- Holds the liquid of a laboratory bath: at least 4.5 L of water or glycol, -15 to +100 °C. 1,500 a year.
- Datum: centre of the rim's underside; x right, y rear, in mm.
- Rim: flat sheet with a mouth 146 × 302. The tank hangs from it by a tight joint. Rim, evaporator and sump are stainless steel. Nuts under the rim leave 174 between them.
- Evaporator: a coil 132 across, centred at (0, 87), put in before the rim. Its two 7.94 pipes leave through the floor at (±62, -16) and must be sealed there.
- A 100 mm beaker must fit in front of those pipes.
- Drain sump: its 14 mm neck enters the floor at (0, 127).
- Room, with insulation allowed for: 163 × 313 for the walls, 146 deep.
- Load: about 5.2 kg of liquid. A leak would soak the foam and reach mains parts below.

A leak here would reach foam and mains parts, so I want no seams in the walls. The tank is drawn from one blank of 0.91 mm 304, which stands up to hot glycol and welds to rim, coil and sump.

- **Plan:** 154 × 310 mm outside. The coil has 10 mm on each side and 1 mm behind it, and 134 mm stays free in front of its pipes for the beaker.
- **Depth:** 141.8 mm. The inside area is 459 cm², so 4.5 L stands 98 mm deep; 5.2 L stands 113 mm deep, with 28 mm left below the rim before coil and beaker raise the level.
- **Corners:** 35 mm in plan. The depth is four times that, so it takes three draws with one anneal.
- **Floor edge:** 8 mm radius. Above 11 mm the curve would run into the pipe holes.
- **Flange:** 9 mm wide. After the lip's curve, 5 mm lies flat against the rim for welding, and the nuts stay 1 mm clear.

The three floor holes are pierced after drawing, which would otherwise stretch them.

The part in build123d (millimetres):

```python
"""Tank. Here z = 0 is the underside of its floor; the rim's underside lies at z = TANK_H."""

from build123d import *

THIN = 0.91
SHEET = 1.21
TOP = 375
TANK_W, TANK_D, TANK_FLOOR, TANK_CORNER = 154, 310, 232, 35
TANK_FOOT_R, TANK_LIP_R, TANK_FLANGE = 8, 4, 9
TANK_H = TOP - SHEET - TANK_FLOOR
SUMP_Y = 127
SUMP_NECK = 14
COIL_R = 62
LEG_Y = -16
COIL_LEGS = [(-COIL_R, LEG_Y), (COIL_R, LEG_Y)]
UP = (Align.CENTER, Align.CENTER, Align.MIN)


def pierce(plane, places, d, depth=6):
    """Round holes through the wall that lies in a plane."""
    with BuildPart() as punches:
        with BuildSketch(plane):
            with Locations(*places):
                Circle(d / 2)
        extrude(amount=depth, both=True)
    add(punches.part, mode=Mode.SUBTRACT)


def tank_form(inset):
    """The drawn shape with its flange, solid: the outside at inset 0, the inside at the wall's thickness."""
    lip = TANK_H - THIN + inset
    with BuildPart() as form:
        with BuildSketch(Plane.XY.offset(inset)):
            RectangleRounded(TANK_W - 2 * inset, TANK_D - 2 * inset, TANK_CORNER - inset)
        extrude(amount=lip - inset)
        fillet(form.edges().group_by(Axis.Z)[0], TANK_FOOT_R - inset)
        with Locations((0, 0, lip)):
            Box(TANK_W + 120, TANK_D + 120, 20, align=UP)
        under = form.faces().filter_by(Plane.XY).sort_by(Axis.Z)[1]
        fillet(under.inner_wires()[0].edges(), TANK_LIP_R + inset)
    return form.part


TANK_HOLES = [((0, SUMP_Y), SUMP_NECK + 0.1), *[(leg, 8) for leg in COIL_LEGS]]

with BuildPart() as tank:
    with BuildSketch():
        RectangleRounded(TANK_W + 2 * TANK_FLANGE, TANK_D + 2 * TANK_FLANGE, TANK_CORNER + TANK_FLANGE)
    extrude(amount=TANK_H)
    add(tank_form(0), mode=Mode.INTERSECT)
    add(tank_form(THIN), mode=Mode.SUBTRACT)
    for place, d in TANK_HOLES:
        pierce(Plane.XY, [place], d)

result = tank.part
```
